On each side of a toy robot's controller stands a post that carries the head, and this piece doubles the post's lower part on the outside. Two 4.8 mm snap pins enter it from the inner face, one at the datum and one 8 mm below; each has a collar 5.8 mm wide and 0.8 mm long that starts 0.1 mm outside the piece and so sinks 0.7 mm into it, then 6.3 mm of shank, then a 5.2 mm lip 0.8 mm long that must not stand out, and builders expect a third such hole 8 mm further down. The next piece of the post begins 4.3 mm above the datum, pieces are stacked at 8 mm pitch, a child lifting the robot by its head loads each side with about 4 N, and 200,000 are needed a year.

Three pin holes in a row at 8 mm, loaded with a few newtons, need a small stiff bar that is cheap in large numbers. I mould it in ABS.

It is 7.8 mm thick, which leaves 0.2 mm between stacked pieces, and 7.4 mm wide with round ends. The top end reaches 3.7 mm above the datum and clears the next piece by 0.6 mm.

Each hole is 4.9 mm at its waist, with a 6 mm recess 0.8 mm deep at both faces. One recess takes the collar and the other lets the lip open, so the piece fits either way round.

A solid bar would have thick lumps between the holes, which sink as they cool. Pockets from both faces leave a 2 mm web there and walls of about 1.1 mm round it, which thin to about 0.55 mm beside the recesses. The mould parts at mid height, and everything drafts 0.6 degrees or more toward both faces.

The part in FreeCAD (millimetres):

```python
"""Beam 3, lying along x, which points up the post. The origin is the middle of the lowest hole, 16 mm below the datum; z runs through the thickness."""

import math
import FreeCAD as App
import Part
from FreeCAD import Vector

M = 8
BEAM_W, BEAM_T = 7.4, 7.8
BORE = 4.9
RECESS_D, RECESS_H = 6, 0.8
SHOULDER = BEAM_T / 2 - RECESS_H  # from the middle of a hole to the face that a pin's lip catches on
RING_D, POCKET_W, WEB = 7.1, 5.2, 2  # the cored pockets between two holes
DRAFT = 0.6
X = Vector(1, 0, 0)
Z = Vector(0, 0, 1)


def outline(points):
    """A polygon."""
    return Part.Face(Part.makePolygon([*points, points[0]]))


def both_ways(length, half=BEAM_T / 2):
    """A body that is drafted to both sides of its parting."""
    wide = BEAM_W / 2
    narrow = wide - lean(half)
    middle = outline([Vector(0, y, z) for y, z in (
        (narrow, -half), (wide, 0), (narrow, half),
        (-narrow, half), (-wide, 0), (-narrow, -half))]).extrude(X * length)
    end = turned([(0, -half), (narrow, -half), (wide, 0), (narrow, half), (0, half)], 180)
    first = end.rotated(Vector(), Z, 90)
    last = end.rotated(Vector(), Z, -90).translated(X * length)
    return middle.fuse([first, last]).removeSplitter()


def turned(points, angle=360):
    """Revolves (radius, height) about Z."""
    return outline([Vector(r, 0, z) for r, z in points]).revolve(Vector(), Z, angle)


def lean(depth):
    return depth * math.tan(math.radians(DRAFT))


def pin_hole():
    """A hole of one module along z with its recesses."""
    half = [(BORE / 2, 0), (BORE / 2 + lean(SHOULDER), SHOULDER), (RECESS_D / 2, SHOULDER), (RECESS_D / 2 + 0.02, M / 2), (0, M / 2)]
    return turned(half + [(r, -z) for r, z in half[:0:-1]])


def pocket():
    """The cored pocket on the +z side between two neighbouring holes along x."""
    top, bottom = M / 2, WEB / 2
    depth = top - bottom
    wide = POCKET_W / 2
    narrow = wide - lean(depth)
    end = -(M - 2) / 2
    core = outline([Vector(end, y, z) for y, z in (
        (-narrow, bottom), (narrow, bottom), (wide, top), (-wide, top))]).extrude(X * (M - 2))
    ring = Part.makeCone(RING_D / 2 + lean(depth), RING_D / 2, depth, Vector(M / 2, 0, bottom))
    return core.cut(ring).cut(ring.rotated(Vector(), Z, 180))


holes = 3

part = both_ways((holes - 1) * M)

for k in range(holes):
    part = part.cut(pin_hole().translated(X * (k * M)))

for k in range(holes - 1):
    for angle in (0, 180):
        part = part.cut(pocket().rotated(Vector(), X, angle).translated(X * ((k + 0.5) * M)))

result = part
Part.show(result)
```
